The heart of a 6200 g balance reading 10 mg: it guides the pan's load and passes it, reduced, to a coil.

Datum: pan axis and front mounting seats; y rearward, z up.

- Base: M4 from below at (±16, −76, 0) and (0, −27, 9.5). The base may warp.
- Pan cone: 24 mm, at z 50; M4 at x ±5.5, 3 mm pins at (±5.5, 7).
- Coil fork: 48 mm inside, 3 mm pins at y −23 and −47, M4 bolt at −35, all at z 28. Its coil, at y −108, gives 1.56 N.
- Magnet pot: 46 mm, foot at (0, −108, 8), 10 mm spigot, M3 at (∓14.1, ±14.1) from its axis.
- Null sensor: M3 at (±9, −83, 45).
- M4 hook thread below the pan axis.
- Load: 61 N, up to 45.5 mm off centre both ways; 280 N overload.
- Hood: 81 mm wide inside, 51 mm high.
- 10 to 30 °C; tilt may not shift the zero.
- 4,000 a year.

Balancing 61 N with 1.56 N takes a lever of 39 to 1. The coil sits 97.5 mm from the pivot, so the short arm is 2.5 mm. Clamped leaf springs could creep at that scale. I cut guides, coupling and lever from one block of 7075-T6, milled, with the lever's leaves wire-eroded.

Two guides, 46 mm apart and 50 mm between hinges, keep the receiver upright. Load 45.5 mm behind the pan axis stands 53.5 mm behind the coupling, and pulls on them with 61 × 53.5 / 46 = 71 N. Each hinge is 0.3 mm thick and cut back to two 8 mm strips, which bend easily but stand wide apart against twist. The upper strips lie open, so they can be lapped to trim corner error.

The coupling's leaf is 0.12 × 14 mm. Overload puts 280 / 1.68 = 167 MPa on it, a third of yield.

The lever's back is stepped down 6 mm, which brings its centre of gravity, with fork and coil, level with the pivot. Three seats keep a warped base from twisting the block.

The part in build123d (millimetres):

```python
"""Cell block. The origin lies on the pan axis, 17 mm below the front mounting seats: z here is the brief's z + 17."""

import math
from build123d import *

CONE_SCREWS = [(-5.5, 0), (5.5, 0)]
CONE_PINS = [(-5.5, 7), (5.5, 7)]
PIN_D = 3
PIN_SLIP = 3.05
CELL_W, LAND_W, CELL_Z, CELL_TOP, CELL_REAR, POST_Y, SHELF_Y, SHELF_Z = 46, 48, 17, 67, 12, -83, -131, 25
GUIDE_T, GUIDE_WEB, NOTCH_L, NOTCH_W, GUIDE_HINGES, STRIP_W, SLOT_W = 4, 0.3, 5, 3, (-16, -66), 8, 5
LINK_Y, LINK_Z, LINK_W, LINK_T, SHORT_ARM, PIVOT_Z, LEAF_T, LEAF_L, LEAF_R = -8, 28, 14, 1.5, 2.5, 46, 0.12, 2, 0.3
PIVOT_Y, PEDESTAL_CUT, LEVER_END, LEVER_CUT = LINK_Y - SHORT_ARM, -17, -52.5, 38.5
STEP_Y, STEP_H = -25, 6
CELL_SCREWS = [(-16, -76, CELL_Z), (16, -76, CELL_Z), (0, -27, 26.5)]
FORK_PINS = (-23, -47)
FORK_SCREW = -35
FORK_Z = 45
NULL_Z = 62
NULL_SCREWS = (-9, 9)
COIL_Y = -108
SPIGOT_D = 10
POT_SCREWS = [(20 * math.cos(a), 20 * math.sin(a)) for a in map(math.radians, (135, 315))]


def at_height(points, z):
    return [(x, y, z) for x, y in points]


CELL_OUTLINE = [(CELL_REAR, CELL_Z), (CELL_REAR, CELL_TOP), (POST_Y, CELL_TOP), (POST_Y, SHELF_Z), (SHELF_Y, SHELF_Z), (SHELF_Y, CELL_Z)]
UPPER_CUT, LOWER_CUT = CELL_TOP - GUIDE_T - SLOT_W / 2, CELL_Z + GUIDE_T + SLOT_W / 2
NOSE_Y, BETWEEN = LINK_Y + LINK_T / 2 + 1, (LINK_Y + PIVOT_Y) / 2
SLOTS = [((NOSE_Y, UPPER_CUT), (GUIDE_HINGES[1] - 1, UPPER_CUT)), ((PIVOT_Y - 1, LOWER_CUT), (GUIDE_HINGES[1] - 1, LOWER_CUT)),
         ((PEDESTAL_CUT, LEVER_CUT), (LEVER_END, LEVER_CUT)), ((LEVER_END, LEVER_CUT), (LEVER_END, UPPER_CUT)), ((PEDESTAL_CUT, LEVER_CUT), (PEDESTAL_CUT, PIVOT_Z)),
         *[((LEVER_END, z), (STEP_Y, z)) for z in (UPPER_CUT - STEP_H / 2, UPPER_CUT - STEP_H)], ((STEP_Y, UPPER_CUT - STEP_H), (STEP_Y, UPPER_CUT))]
LINK_SLOT = ((BETWEEN + SLOT_W / 2, LINK_Z - LEAF_L / 2), (BETWEEN + SLOT_W / 2, PIVOT_Z + LEAF_L / 2))
POCKET_W, POCKET_R, POCKET_L = CELL_W - 2 * STRIP_W, 5, 12
POCKETS = [(BETWEEN - POCKET_L, BETWEEN, CELL_TOP, PIVOT_Z - 1.5), (CELL_SCREWS[2][1] - 10, BETWEEN, CELL_Z, CELL_SCREWS[2][2]),
           *[(GUIDE_HINGES[1] - POCKET_L / 2, GUIDE_HINGES[1] + POCKET_L / 2, face, floor) for face, floor in ((CELL_TOP, CELL_TOP - 5), (CELL_Z, CELL_Z + 5))]]


def leaf(y, z, side):
    """One face of an upright leaf hinge at (y, z), drawn upward."""
    return [(y + side * out / 2, z + up * LEAF_L / 2) for out, up in ((LINK_T, -1), (LEAF_T, -1), (LEAF_T, 1), (LINK_T, 1))]


WINDOWS = [[(NOSE_Y + 1, LINK_Z - LEAF_L / 2), *leaf(LINK_Y, LINK_Z, 1)[1:], *leaf(LINK_Y, PIVOT_Z, 1)[:3], (NOSE_Y, PIVOT_Z + LEAF_L / 2), (NOSE_Y, UPPER_CUT - 1), (NOSE_Y + 1, UPPER_CUT - 1)],
           [(LINK_Y - LINK_T / 2, LOWER_CUT), *leaf(LINK_Y, LINK_Z, -1), *leaf(LINK_Y, PIVOT_Z, -1)[:3], *leaf(PIVOT_Y, PIVOT_Z, 1)[2::-1], (PIVOT_Y + LINK_T / 2, LOWER_CUT)],
           [(PEDESTAL_CUT + 1.5, PIVOT_Z - LEAF_L / 2), *leaf(PIVOT_Y, PIVOT_Z, -1)[1:3], (PEDESTAL_CUT + 1.5, PIVOT_Z + LEAF_L / 2)]]
GUIDE_LEVELS = (CELL_Z + GUIDE_T / 2, CELL_TOP - GUIDE_T / 2)
NOTCHES = [(y, z, side) for z in GUIDE_LEVELS for y in GUIDE_HINGES for side in (-1, 1)]


def flanks(*ys):
    """Places on the lever's two lands, each with its z outward."""
    return [Location((s * LAND_W / 2, y, FORK_Z), (0, s * 90, 0)) for s in (-1, 1) for y in ys]


NULL_PLACES = [Location((x, POST_Y, NULL_Z), (90, 0, 0)) for x in NULL_SCREWS]

with BuildPart() as block:
    with BuildSketch(Plane.YZ) as profile:
        Polygon(*CELL_OUTLINE, align=None)
        for start, end in SLOTS:
            SlotArc(Edge.make_line(start, end), SLOT_W, mode=Mode.SUBTRACT)
        with Locations(*[(y, z + side * (GUIDE_WEB + NOTCH_W) / 2) for y, z, side in NOTCHES]):
            SlotOverall(NOTCH_L, NOTCH_W, mode=Mode.SUBTRACT)
        for points in WINDOWS:
            with BuildSketch(mode=Mode.SUBTRACT) as window:
                Polygon(*points, align=None)
                fillet(window.vertices(), LEAF_R)
    extrude(amount=CELL_W / 2, both=True)
    # the lever's lands stand proud, so that the fork touches nothing else
    with BuildSketch(Plane.YZ):
        add(profile.sketch_local)
        with Locations((LEVER_END, LEVER_CUT)):
            Rectangle(PEDESTAL_CUT - LEVER_END, UPPER_CUT - LEVER_CUT, align=Align.MIN, mode=Mode.INTERSECT)
    extrude(amount=LAND_W / 2, both=True)
    with BuildSketch(Plane.YZ.offset(LINK_W / 2), Plane.YZ.offset(-LINK_W / 2 - CELL_W)):
        SlotArc(Edge.make_line(*LINK_SLOT), SLOT_W)
    extrude(amount=CELL_W, mode=Mode.SUBTRACT)
    for front, rear, face, floor in POCKETS:
        with BuildSketch(Plane.XY.offset(face)):
            with Locations((0, (front + rear) / 2)):
                RectangleRounded(POCKET_W, rear - front, POCKET_R)
        extrude(amount=floor - face, mode=Mode.SUBTRACT)
    # the thread under the receiver takes a hook for weighing below the balance
    with Locations(*[Location(p, (180, 0, 0)) for p in (*CELL_SCREWS, (0, 0, CELL_Z))], *at_height(CONE_SCREWS, CELL_TOP)):
        Hole(2, 9.5)
        Hole(1.65, 11)
    for places, d in ((flanks(*FORK_PINS), PIN_D), (at_height(CONE_PINS, CELL_TOP), PIN_SLIP)):
        with Locations(*places):
            Hole(d / 2, 7)
    with Locations(flanks(FORK_SCREW)[0]):
        Hole(2.15)
    with Locations(*NULL_PLACES):
        Hole(1.5, 6)
        Hole(1.25, 7.5)
    with Locations((0, COIL_Y, SHELF_Z)):
        Hole(SPIGOT_D / 2)
        with Locations(*POT_SCREWS):
            Hole(1.5)

result = block.part
```
